Before anyone lifts the pump out of an acid container, this knob must let the air pressure off, by gloved fingers and within one turn.

It screws onto a hollow boss that carries the pressure, up to 69 kPa. From the boss's end face, the outside thread (22 × 2 mm, 0.5 deep) runs back 11.5 mm, and the barrel wall begins 12.5 mm back. The end face is Ø20.6. A 12 × 2 mm O-ring sits in it, in a recess of Ø15.6, and stands 0.4 mm proud when free. The knob must press the ring flush to seal, and stay where it is set.

Acid vapour passes through when it opens. Quantity: 20,000 a year, from moulds without unscrewing cores.

Pressure on the ring's Ø16 is only 201 mm² × 0.069 = 14 N, so a moulded PP thread is ample. Without an unscrewing core the thread must be stripped off. At 0.5 mm deep on Ø22 the knob stretches 4.5%, which warm PP stands.

The hole is 11.5 mm deep, so its flat end meets the boss just as the ring is flush, and the mouth stays 1 mm clear of the barrel. A 3 mm end wall makes the knob 14.5 mm long.

A Ø1.5 bleed hole goes through that wall 9.1 mm off centre. It lies outside the ring, so no air reaches it while the knob is tight. On a 2 mm pitch, a fifth of a turn frees the 0.4 mm of squeeze and air escapes. While the knob is shut, the squeezed ring's friction keeps it from working loose.

The grip is Ø29 with six rounded ribs, drafted for a straight pull. The end face carries a raised arc.

CAD program (FreeCAD, mm):

```python
"""Vent knob."""

from math import cos, radians, sin, tan

import FreeCAD as App
import Part
from FreeCAD import Vector

WALL = 3
VENT_THREAD = (22, 2, 0.5)
THREAD_TURNS, THREAD_START, THREAD_TAPER = 4, 1.8, 1
VENT_KNOB_D, VENT_KNOB_L, VENT_RIBS = 29, 14.5, 6
BLEED_D, BLEED_R, BLEED_ANGLE = 1.5, 9.1, 222

X, Z = Vector(1, 0, 0), Vector(0, 0, 1)


def polar(r, angle, z=0):
    return Vector(r * cos(radians(angle)), r * sin(radians(angle)), z)


def turned(d, length, inset, radius):
    """A round boss, d across at its foot, narrower by inset per side at its rounded top."""
    foot = Vector(d / 2, 0, 0)
    corner = Vector(d / 2 - inset, 0, length)
    down = (foot - corner).normalize()
    setback = radius / tan(down.getAngle(-X) / 2)
    above, below = corner - X * setback, corner + down * setback
    centre = above - Z * radius
    middle = centre + (corner - centre).normalize() * radius
    outline = Part.makePolygon([above, Vector(0, 0, length), Vector(0, 0, 0), foot, below])
    rounding = Part.Arc(below, middle, above).toShape()
    profile = Part.Face(Part.Wire(outline.Edges + [rounding]))
    return profile.revolve(Vector(0, 0, 0), Z, 360)


def thread(d, pitch, depth, start=THREAD_START, turns=THREAD_TURNS, taper=THREAD_TAPER):
    """A right-hand inside ridge with 30 degree flanks and a crowned crest. It lies just under its mate, as when tightened."""
    root, z = d / 2 + depth / 5, start - 0.46 * pitch
    flank = [(-h, 0.225 * pitch + (0.6 * depth - h) * tan(radians(30))) for h in (-0.2, 0.9 * depth)]
    section = [*flank, (-depth, 0), *[(h, -w) for h, w in flank[::-1]]]
    r = root - z * tan(radians(taper))
    slant = turns * pitch / cos(radians(taper))

    # makeHelix only widens upwards, so turn it over and run it from its wide end
    helix = Part.makeHelix(pitch, slant, r - slant * sin(radians(taper)), taper).Edges[0].Curve
    turn_over = App.Rotation(Z, 360 * slant / pitch) * App.Rotation(X, 180)
    helix.transform(App.Placement(Vector(0, 0, z + turns * pitch), turn_over).toMatrix())
    helix.reverse()

    edge = helix.toShape()
    halves = round(2 * turns)
    path = edge.split([edge.getParameterByLength(edge.Length * k / halves) for k in range(1, halves)])
    points = [Vector(r + h, 0, z + w) for h, w in section]
    profile = Part.makePolygon(points + points[:1])
    return path.makePipeShell([profile], True, True)


def threaded_hole(body, d, pitch, depth, length):
    """Its mouth is at z = 0; it clears the boss's crest by a fifth of the thread's depth."""
    r = d / 2 + depth / 5
    core = Part.makeCone(r, r - length * tan(radians(THREAD_TAPER)), length)
    return body.cut(core).fuse(thread(d, pitch, depth))


r, depth = VENT_KNOB_D / 2, VENT_KNOB_L - WALL
knob = turned(VENT_KNOB_D, VENT_KNOB_L, 0.6, 1.2)

grip_rib = turned(2.4, depth + 1, 0.15, 0.9)
ribs = []
for i in range(VENT_RIBS):
    angle = 30 + i * 360 / VENT_RIBS
    rib = grip_rib.copy()
    rib.Placement = App.Placement(polar(r - 0.2, angle), App.Rotation(Z, angle))
    ribs.append(rib)
knob = knob.multiFuse(ribs)

# Raised arc on the face, and the bleed hole beyond its end
inner, outer = BLEED_R - 0.5, BLEED_R + 0.5
first_tip = polar(BLEED_R, 55) + polar(0.5, 55 - 90)
last_tip = polar(BLEED_R, 195) + polar(0.5, 195 + 90)
outline = Part.Wire([
    Part.Arc(polar(outer, 55), polar(outer, 125), polar(outer, 195)).toShape(),
    Part.Arc(polar(outer, 195), last_tip, polar(inner, 195)).toShape(),
    Part.Arc(polar(inner, 195), polar(inner, 125), polar(inner, 55)).toShape(),
    Part.Arc(polar(inner, 55), first_tip, polar(outer, 55)).toShape(),
])
arc = Part.Face(outline).extrude(Vector(0, 0, 0.6))
arc.translate(Vector(0, 0, VENT_KNOB_L))
bleed = Part.makeCylinder(BLEED_D / 2, WALL, polar(BLEED_R, BLEED_ANGLE, depth))
knob = knob.fuse(arc).cut(bleed).removeSplitter()

result = threaded_hole(knob, *VENT_THREAD, depth)
Part.show(result)
```
